This is the front half of a round floor robot's side wall, and it must give 3 mm when the robot (2.9 kg, 0.29 m/s) hits furniture. Heights are from the floor, radii and x, y from the body's centre, with the nose toward −y.

- It slides in a gap between heights 75.0 and 77.3, which is open inward to radius 127.
- Fixed rear walls of radius 160 begin at y 4.
- A lower strip closes it at height 22.7, with six 2.2 mm screws on radius 156.2 at ±18°, ±45° and ±85°.
- Two springs, 5.5 mm inside, push it forward at x ±56, height 40; their front ends are at y −145.5.
- Switch levers wait at x ±44, y −143.8, heights 34 to 38.
- Stop ribs at x ±31.5 need an inner face of radius 157.8 at height 29.
- Glued panes: 77 × 31.5 mm in front at height 55, and 88 × 20 mm at ±68°, height 49.5.

Yearly need: 50,000.

A knock carries ½ × 2.9 × 0.29² = 0.12 J, so the shell has to be tough and light. It is moulded in ABS with a 2.0 mm wall.

A flange of 1.8 mm at the top runs in to radius 136 and guides the shell in its 2.3 mm gap. The rear ends stop at y −0.5. That leaves 4.5 mm to the fixed walls, more than the 3 mm of travel. A band at heights 30 to 37 stands out to radius 162.3 and meets furniture first.

Inside are six bosses of 4.5 mm, two ribs that push the switch levers, and two spigots of 5.59 mm. The spigots grip the springs' end coils, so the springs stay on while the bumper is slid into place.

The bosses and spigots would lock the part in a simple mould. They are lined up in lanes along y, so that one bladed slide from behind forms them. Three more slides form the window openings.

The blades keep the core out of the hollow rim above them. The rim is therefore solid there, up to 5.8 mm thick. The band is solid too, and with the wall behind it 162.3 − 157.8 = 4.5 mm thick. The plain wall has 2.0 mm, so sink marks may show on both.

Beside each switch rib, the solid part of the rim starts at x ±44.3, inside the rib. If it started at ±45.8, where the lane of the first boss needs it, a slot only 0.4 mm wide would be left between them, and the thin steel that forms it would break. The blade below it reaches to the rib's outer flank, which tapers by 0.8° along y, so that the blade comes free.

CAD program (FreeCAD, mm):

```python
"""Bumper."""

from math import asin, cos, degrees, radians, sin, tan
import FreeCAD as App
import Part
from FreeCAD import Vector

WALL = 2.0
DRAFT = 0.6
SMALL_PILOT = 1.75
BODY_R = 160.0
SPLIT_Z = 23.0  # foot of the side wall
DECK_Z = 73.0  # underside of the top frame
SHOULDER_R, SHOULDER_Z = 158.8, DECK_Z + WALL
RIM_OUT_R, RIM_IN_R, RIM_Z = 154.0, 150.0, 81.0
SEAM_FRONT = -0.5
BUMPER_Z = SPLIT_Z - 0.3
BAND_R, BAND_Z, BAND_BEARING = 162.3, (30.0, 37.0), 88.0
FLANGE_R, FLANGE_Z = 136.0, (SHOULDER_Z + 0.2, SHOULDER_Z + 2.0)
STRIP_SCREW_R = 156.2
STRIP_SCREWS = (-85, -45, -18, 18, 45, 85)
STRIP_BOSS_Z = 32.0
FRONT_WINDOW, FRONT_FRAME, FRONT_WINDOW_Z, FRAME_DEPTH = (77.0, 31.5), (91.0, 35.0), 55.0, 1.8
SIDE_WINDOW, SIDE_WINDOW_Z, SIDE_WINDOW_BEARING = (88.0, 20.0), 49.5, 68.0
SPRING_X, SPRING_Z, SPRING_SEATS, SPIGOT_D = 56.0, 40.0, (-125.0, -145.5), 5.59  # the spring's end coil grips the bumper's spigot
BUMP_SWITCH, PUSHER = (40.0, -135.5, 33.0), (44.3, -143.8)


def polygon(points, r=0, z=0, inset=0):
    """A closed convex wire at height z, its corners rounded by r and its sides then moved in by the inset."""
    area = sum(a[0] * b[1] - a[1] * b[0] for a, b in zip(points, [*points[1:], points[0]]))
    corners = [Vector(x, y, z) for x, y in (points if area > 0 else points[::-1])]
    sharp, arcs = [], []
    for before, corner, after in zip([corners[-1], *corners[:-1]], corners, [*corners[1:], corners[0]]):
        u, v = (corner - before).normalize(), (after - corner).normalize()
        n1, n2 = Vector(-u.y, u.x, 0), Vector(-v.y, v.x, 0)
        inward = (n1 + n2) * (1 / (1 + n1.dot(n2)))
        sharp.append(corner + inward * inset)
        if r:
            centre = corner + inward * r
            middle = inward * (1 / inward.Length)
            arcs.append([centre - n * (r - inset) for n in (n1, middle, n2)])
    if not r:
        return Part.makePolygon([*sharp, sharp[0]])
    edges = []
    for arc, following in zip(arcs, [*arcs[1:], arcs[0]]):
        edges += [Part.Arc(*arc).toShape(), Part.LineSegment(arc[2], following[0]).toShape()]
    return Part.Wire(edges)


def rect(x0, x1, y0, y1):
    return [(x0, y0), (x1, y0), (x1, y1), (x0, y1)]


def oblong(x, y, w, h):
    return rect(x - w / 2, x + w / 2, y - h / 2, y + h / 2)


def sector(r, start, end):
    """A slice of the body's plan between two bearings, less than 180 degrees apart."""
    return [(0, 0), *(bearing(2 * r, start + (end - start) * k / 2) for k in range(3))]


def bearing(r, angle):
    """A point in plan, so many degrees from the nose toward +x."""
    return (r * sin(radians(angle)), -r * cos(radians(angle)))


def pair(*shapes):
    """The shapes, and their mirror images on the robot's other side."""
    return [*shapes, *(s.mirror(Vector(0, 0, 0), Vector(1, 0, 0)) for s in shapes)]


def wall_r(z):
    return BODY_R - (BODY_R - SHOULDER_R) * (z - SPLIT_Z) / (SHOULDER_Z - SPLIT_Z)


def prism(points, z0, z1, draft=DRAFT, r=0):
    """The outline, true to size at z0, extruded to z1; its sides lean in by the draft (out, if that is negative)."""
    base = polygon(points, r, z0)
    if not draft:
        return Part.Face(base).extrude(Vector(0, 0, z1 - z0))
    return Part.makeLoft([base, polygon(points, r, z1, abs(z1 - z0) * tan(radians(draft)))], True, True)


def post(start, end, d, draft=DRAFT):
    """A round post, true to size at its start."""
    axis = end - start
    return Part.makeCone(d / 2, d / 2 - axis.Length * tan(radians(draft)), axis.Length, start, axis)


def hole(x, y, d, z0, z1):
    return Part.makeCylinder(d / 2, z1 - z0, Vector(x, y, z0))


def upright(shape):
    """Stands a shape up: its y becomes z, and its z becomes -y."""
    return shape.rotated(Vector(0, 0, 0), Vector(1, 0, 0), 90)


def along_x(outline, x0, x1, draft=0):
    """An outline in (y, z), extruded along x."""
    points, r = outline
    return prism(points, x0, x1, draft, r).rotated(Vector(0, 0, 0), Vector(1, 1, 1), 120)


def along_y(outline, y0, y1, draft=0):
    """An outline in (x, z), extruded along y."""
    points, r = outline
    return upright(prism(points, -y0, -y1, draft, r))


def spun(profile):
    """A profile in (r, z), revolved about the upright axis. The seam lies to the rear."""
    wire = Part.makePolygon([Vector(0, r, z) for r, z in [*profile, profile[0]]])
    return Part.Face(wire).revolve(Vector(0, 0, 0), Vector(0, 0, 1), 360)


def shell_section(foot, flange, end):
    """Side wall, chamfer, hollow rim and the flat that runs in from it, between the heights in flange."""
    return [*foot, (SHOULDER_R, SHOULDER_Z), (RIM_OUT_R, RIM_Z), (RIM_IN_R, RIM_Z), (RIM_IN_R - 0.6, flange[1]), (end, flange[1]), (end, flange[0]), (RIM_IN_R + 1.1, flange[0]),
            (RIM_IN_R + 1.5, RIM_Z - WALL), (RIM_OUT_R - 0.8, RIM_Z - WALL), (SHOULDER_R - WALL, SHOULDER_Z - 0.6), (BODY_R - WALL, foot[0][1])]


def rim_filling(low):
    return spun([(RIM_IN_R + 0.3, low), (SHOULDER_R - 1.2, low), (SHOULDER_R - 1.2, SHOULDER_Z + 0.6), (RIM_OUT_R - 0.4, RIM_Z - 1), (RIM_IN_R + 0.6, RIM_Z - 1)])


def wall_layer(outer, inner):
    """The side wall between two depths under its outer face."""
    return spun([(wall_r(z) - depth, z) for depth, z in ((outer, SPLIT_Z), (outer, SHOULDER_Z), (inner, SHOULDER_Z), (inner, SPLIT_Z))])


def pane(size, z, more=0, r=4.5, x=0):
    """The corners of a window's outline, and the radius that rounds them."""
    return oblong(x, z, size[0] + 2 * more, size[1] + 2 * more), r + more


def front_opening():
    """The front window's hole and the bevelled frame round it."""
    flare = upright(Part.makeLoft([polygon(*pane(FRONT_WINDOW, FRONT_WINDOW_Z, 0.15), 149.5),
                                   polygon(*pane((FRONT_FRAME[0] + 30, FRONT_FRAME[1] + 2.5), FRONT_WINDOW_Z, r=6), 163)], True, True))
    frame = flare.common(along_y(pane(FRONT_FRAME, FRONT_WINDOW_Z, r=6), -165, -145, DRAFT)).common(wall_layer(-10, FRAME_DEPTH))
    return frame, along_y(pane(FRONT_WINDOW, FRONT_WINDOW_Z, 0.1), -140, -170)


def side_opening():
    """The left window's hole. Its rear end runs along x, the way of the slide."""
    inner_r = wall_r(SIDE_WINDOW_Z) - WALL
    rear = bearing(inner_r, SIDE_WINDOW_BEARING + degrees(asin((SIDE_WINDOW[0] / 2 + 0.2) / inner_r)))[1]
    front = along_y(pane((SIDE_WINDOW[0] - 20, SIDE_WINDOW[1]), SIDE_WINDOW_Z, 0.1, x=-10), -140, -170)
    front = front.rotated(Vector(0, 0, 0), Vector(0, 0, 1), SIDE_WINDOW_BEARING)
    return front.fuse(along_x(pane((50, SIDE_WINDOW[1]), SIDE_WINDOW_Z, 0.1, x=rear - 25), 135, 170))


def undercut_lanes():
    """Left side: the x range of what stands out from the bumper's inside. The first boss and the spring's seat share a lane, which starts inside the switch's pusher: a slot between them would be too thin for the mould's steel."""
    _, *others = (bearing(STRIP_SCREW_R, a)[0] for a in STRIP_SCREWS if a > 0)
    return [(PUSHER[0], SPRING_X + 4.2), *((x - 2.5, x + 2.5) for x in others)]


front = rect(-180, 180, -180, SEAM_FRONT)
behind = wall_layer(1, 30)
bumper = spun(shell_section([(wall_r(BAND_Z[0]) - 0.1, BUMPER_Z), (wall_r(BAND_Z[0]), BAND_Z[0])], FLANGE_Z, FLANGE_R))

band = spun([(BODY_R - 1, BAND_Z[0]), (BAND_R, BAND_Z[0]), (BAND_R - 0.1, BAND_Z[1] - 0.4), (BAND_R - 0.5, BAND_Z[1]), (BODY_R - 1, BAND_Z[1])])
bumper = bumper.multiFuse([
    band.common(prism(sector(170, -BAND_BEARING, BAND_BEARING), BAND_Z[0], BAND_Z[1] + 1)),
    rim_filling(FLANGE_Z[0]).common(prism(rect(-170, 170, SEAM_FRONT - WALL, 5), DECK_Z, RIM_Z, 0)),
]).removeSplitter()

# backing of the front frame, screw bosses, spring seats and switch pushers, whose outer flanks taper to let the slide's blades go
backing = spun([(wall_r(z) - depth, z) for depth, z in ((1, BAND_Z[1] - 2), (1, SHOULDER_Z), (WALL + FRAME_DEPTH, SHOULDER_Z + 3), (WALL + FRAME_DEPTH, BAND_Z[1] - 2))])
backing = backing.common(prism(rect(-47.5, 47.5, -170, 0), RIM_Z, BAND_Z[0]))
bosses = [post(Vector(*bearing(STRIP_SCREW_R, a), STRIP_BOSS_Z), Vector(*bearing(STRIP_SCREW_R, a), BUMPER_Z), 4.5) for a in STRIP_SCREWS]

seat = Vector(SPRING_X, SPRING_SEATS[1], SPRING_Z)
spring_seat = post(seat, Vector(SPRING_X, -155, SPRING_Z), 7.6, -DRAFT).common(behind)
spigot = Part.makeCylinder(SPIGOT_D / 2, 1.5, seat, Vector(0, 1, 0))
spigot_tip = post(seat + Vector(0, 1.5, 0), seat + Vector(0, 3, 0), SPIGOT_D, 20)

pusher = prism([(PUSHER[0] - 0.6, -151), (PUSHER[0] + 0.7, -151), (PUSHER[0] + 0.6, PUSHER[1]), (PUSHER[0] - 0.6, PUSHER[1])], BUMP_SWITCH[2], RIM_Z - 1.5, -DRAFT)
pusher = pusher.common(spun([(0, 0), (157, 0), (157, SHOULDER_Z), (153, RIM_Z - 1.5), (150.6, RIM_Z - 1.5), (150, FLANGE_Z[1] - 1), (0, FLANGE_Z[1] - 1)]))
fillings = [rim_filling(FLANGE_Z[0]).common(prism(rect(a, b, -170, 0), DECK_Z, RIM_Z, 0)) for a, b in undercut_lanes()]

bumper = bumper.multiFuse([backing, *bosses, *pair(spring_seat, spigot, spigot_tip, pusher, *fillings)]).removeSplitter()
bumper = bumper.common(prism(front, FLANGE_Z[0], BUMPER_Z - 1).fuse(prism(front, FLANGE_Z[0], RIM_Z + 1)))

for opening in (*front_opening(), *pair(side_opening())):
    bumper = bumper.cut(opening)
for a in STRIP_SCREWS:
    bumper = bumper.cut(hole(*bearing(STRIP_SCREW_R, a), SMALL_PILOT, BUMPER_Z - 1, STRIP_BOSS_Z - 1.5))

result = bumper.removeSplitter()
Part.show(result)
```
